Two small valves stand on the moving carrier of a spraying robot and need a cover against wet leaves and splashes. From the carrier's centre and the plate's top face, the valves are at (0, ±16). Their coils are 22 mm across and end at 39.5 high; their hose collars, 11 mm across, run from 61.5 to 75.5 and must stay reachable. A 4 mm cable enters from above at (24, 0).

Screws of 2.9 x 16 come up through the 8 mm plate at radius 48, at 60, 180 and 300 degrees. At 0, 120 and 240 degrees, springs cross 50 mm from the centre. The carrier darts about all day, so every gram counts. 24 covers a year.

Two dozen covers a year don't pay for a mould, and printed PA12 needs no draft and gives screw posts in the same piece.

The plan is a triangle with cut-off, rounded corners. Its three long sides lie 47 mm from the centre and keep 3 mm off the springs; the corners reach further out, where the screws are. There three 10 mm posts take the screws from below, in 2.3 mm holes, so no screw head faces the rain.

The cover is 64 mm high. Its roof closes round the hose collars through 12 mm holes, with 0.5 mm a side, and the collars stand 11.5 mm proud for the fingers. The cable has an 8 mm hole with a rubber grommet, for a 4 mm cable and a 1.6 mm wall. Bare, the hole leaves 2 mm open all round the cable, and splashes fall through it on the coils and their wires. The grommet weighs less than a gram, and the cable is threaded through it before its wires are joined to the coils. Side walls of 1.6 mm keep it light and still stand up to leaves. The top 14 mm draw in by 10.

CAD program (CadQuery, mm):

```python
"""Valve cover."""

import math
import cadquery as cq

COVER_H, COVER_WALL, COVER_SCREW_R = 64, 1.6, 48
VALVES = [(0, -16), (0, 16)]
VALVE_LEAD = (24, 0)


def polar(radius, count, start=0):
    return [(radius * math.cos(a), radius * math.sin(a)) for a in (math.radians(start + 360 * k / count) for k in range(count))]


THIRDS = (0, 120, 240)


def thrice(spots):
    """The same places, repeated at 0, 120 and 240 degrees round the centre."""
    return [
        (x * math.cos(a) - y * math.sin(a), x * math.sin(a) + y * math.cos(a))
        for a in map(math.radians, THIRDS)
        for x, y in spots
    ]


COVER_SCREWS = polar(COVER_SCREW_R, 3, 60)


def section(less, z):
    corners = thrice([(47 - less, -35 + less * 0.58), (47 - less, 35 - less * 0.58)])
    flat = cq.Sketch().polygon(corners + corners[:1]).vertices().fillet(20 - less)
    return flat.moved(cq.Location(cq.Vector(0, 0, z)))


shoulder = COVER_H - 14
inside = (
    cq.Workplane("XY")
    .placeSketch(section(COVER_WALL, 0), section(COVER_WALL, shoulder - 0.5), section(10.8, COVER_H - COVER_WALL))
    .loft(ruled=True)
)
cover = (
    cq.Workplane("XY")
    .placeSketch(section(0, 0), section(0, shoulder), section(10, COVER_H))
    .loft(ruled=True)
    .cut(inside)
)
cover = cover.union(cq.Workplane("XY").pushPoints(COVER_SCREWS).circle(5).extrude(12))
cover = cover.cut(cq.Workplane("XY").pushPoints(COVER_SCREWS).circle(1.15).extrude(10))
cover = cover.cut(cq.Workplane("XY").pushPoints(VALVES).circle(6).extrude(COVER_H + 1))
# for the cable's rubber grommet
cover = cover.cut(cq.Workplane("XY").pushPoints([VALVE_LEAD]).circle(4).extrude(COVER_H + 1))

result = cover
```
